Background: a small steel handle on an optical module needs a coloured touch surface that also tells the two fibre ports apart.

Requirements, with x from the steel bridge's front edge, y from its centre and z from its top face, in mm:
- The bridge is 0.8 thick and flat to about y ±8.4. It is 3.5 deep at the ends, and its rear edge curves in to leave 2.23 at the middle.
- It has two Ø1.0 holes at x 1.46, y ±5.5.
- Below the bridge there is 0.5 of free height when the handle is closed, except at two stops that touch it at x 2.2 to 3.3, y ±6.5 to ±7.5.
- Finger force reaches 10 N as the handle is opened, and 30 N on the bridge's underside as the open handle pulls the module out; the part must not peel off or turn.
- Show light going out (toward the front) at +y and coming in at −y, without print that wears off.
- Red; 0 to 70 °C; 50,000 a year.

Glue on so small a steel face could peel, so the grip is moulded directly onto the bridge in red PA6 with 30% glass. The melt runs through both holes and forms 1.6 mm heads, 0.3 mm thick, on the far side. Two keys stop it from lifting and turning, and 0.2 mm of clearance remains beneath them. The 30 N pull presses their heads against the steel: even if they took it all, on 2 × π/4 × (1.6² − 1.0²) = 2.45 mm², that is 12 MPa, which the nylon bears easily.

The pad is 0.8 mm thick and 16.9 mm long. It follows the bridge's waist and leaves a 0.3 mm steel rim at the rear and 0.5 mm at the front, where the mould can shut off on metal. The top edges are rounded by 0.2 mm for the finger.

Two triangles with rounded corners, about 1.5 × 1.6 mm, go right through to the steel. One points out and the other in, and bare metal against red stays legible as the surface wears. Their walls lean by 12° for release from the mould.

The model, in FreeCAD:

```python
"""Grip. Here the bridge's front edge is at x = 2.3 and its top face at z = 10.4; the brief measures from these."""

import math

import FreeCAD as App
import Part
from FreeCAD import Vector

BAIL_T = 0.8
BRIDGE_Z = 9.6
BRIDGE_X0, BRIDGE_X1 = 2.3, 5.8
WAIST = [(BRIDGE_X1, -7.2, 2), (3.7, 0, 20), (BRIDGE_X1, 7.2, 2)]  # the bridge's rear edge as (x, y, corner radius)
GRIP_X0, GRIP_T, GRIP_RIM, GRIP_Y = 2.8, 0.8, 0.3, 8.45
ARROW_X, ARROW_Y, ARROW_L, ARROW_W = 4.15, 7, 1.8, 1.9
ARROW_TAPER = 12
KEY_Y, KEY_D, KEY_HEAD, KEY_HEAD_H = 5.5, 1, 1.6, 0.3
KEY_X = BRIDGE_X0 + 1.2 * BAIL_T + KEY_D / 2


def corner_arcs(corners, z):
    """The (start, middle, end, centre) of each corner's arc."""
    points = [Vector(x, y, z) for x, y, r in corners]
    arcs = []
    for i, (x, y, r) in enumerate(corners):
        p = points[i]
        back = (points[i - 1] - p).normalize()
        ahead = (points[(i + 1) % len(points)] - p).normalize()
        half = back.getAngle(ahead) / 2
        inward = (back + ahead).normalize()
        centre = p + inward * (r / math.sin(half))
        reach = r / math.tan(half)
        arcs.append((p + back * reach, centre - inward * r, p + ahead * reach, centre))
    return arcs


def outline(arcs):
    """A face bounded by the arcs and the lines that join them."""
    edges = []
    for i, (start, middle, end, centre) in enumerate(arcs):
        edges.append(Part.Arc(start, middle, end).toShape())
        edges.append(Part.makeLine(end, arcs[(i + 1) % len(arcs)][0]))
    return Part.Face(Part.Wire(edges))


def tapered_pocket(corners, z, depth, taper):
    """A solid that narrows downwards from a convex, counterclockwise polygon of (x, y, corner radius)."""
    inset = depth * math.tan(math.radians(taper))
    down = Vector(0, 0, -depth)
    upper = corner_arcs(corners, z)
    lower = []
    for (x, y, r), (start, middle, end, centre) in zip(corners, upper):
        scale = (r - inset) / r
        lower.append(tuple(centre + (p - centre) * scale + down for p in (start, middle, end, centre)))

    faces = [outline(upper), outline(lower)]
    for i in range(len(corners)):
        j = (i + 1) % len(corners)
        start, middle, end, centre = upper[i]
        angle = math.degrees((start - centre).getAngle(end - centre))
        faces.append(Part.makeLine(start, lower[i][0]).revolve(centre, Vector(0, 0, 1), angle))
        faces.append(Part.Face(Part.makePolygon([end, upper[j][0], lower[j][0], lower[i][2], end])))
    return Part.makeSolid(Part.makeShell(faces))


def make_grip():
    top = BRIDGE_Z + BAIL_T
    front, rear = GRIP_X0, BRIDGE_X1 - GRIP_RIM
    plan = [(front, -GRIP_Y, 0.3), (rear, -GRIP_Y, 0.9), *[(x - GRIP_RIM, y, r) for x, y, r in WAIST], (rear, GRIP_Y, 0.9), (front, GRIP_Y, 0.3)]
    grip = outline(corner_arcs(plan, top)).extrude(Vector(0, 0, GRIP_T))
    rim = [e for e in grip.Edges if all(abs(v.Z - top - GRIP_T) < 1e-6 for v in e.Vertexes)]
    grip = grip.makeFillet(0.2, rim)

    for s in (1, -1):  # the arrows point out at the transmitter and in at the receiver
        tip, base, y = ARROW_X - s * ARROW_L * 2 / 3, ARROW_X + s * ARROW_L / 3, s * ARROW_Y
        arrow = [(tip, y, 0.25), (base, y - s * ARROW_W / 2, 0.25), (base, y + s * ARROW_W / 2, 0.25)]
        grip = grip.cut(tapered_pocket(arrow, top + GRIP_T, GRIP_T, ARROW_TAPER))

    # headed keys through the bridge
    keys = []
    for s in (1, -1):
        foot = Vector(KEY_X, s * KEY_Y, BRIDGE_Z - KEY_HEAD_H)
        keys.append(Part.makeCylinder(KEY_D / 2, BAIL_T + KEY_HEAD_H, foot))
        keys.append(Part.makeCylinder(KEY_HEAD / 2, KEY_HEAD_H, foot))
    return grip.multiFuse(keys).removeSplitter()


result = make_grip()
Part.show(result)
```
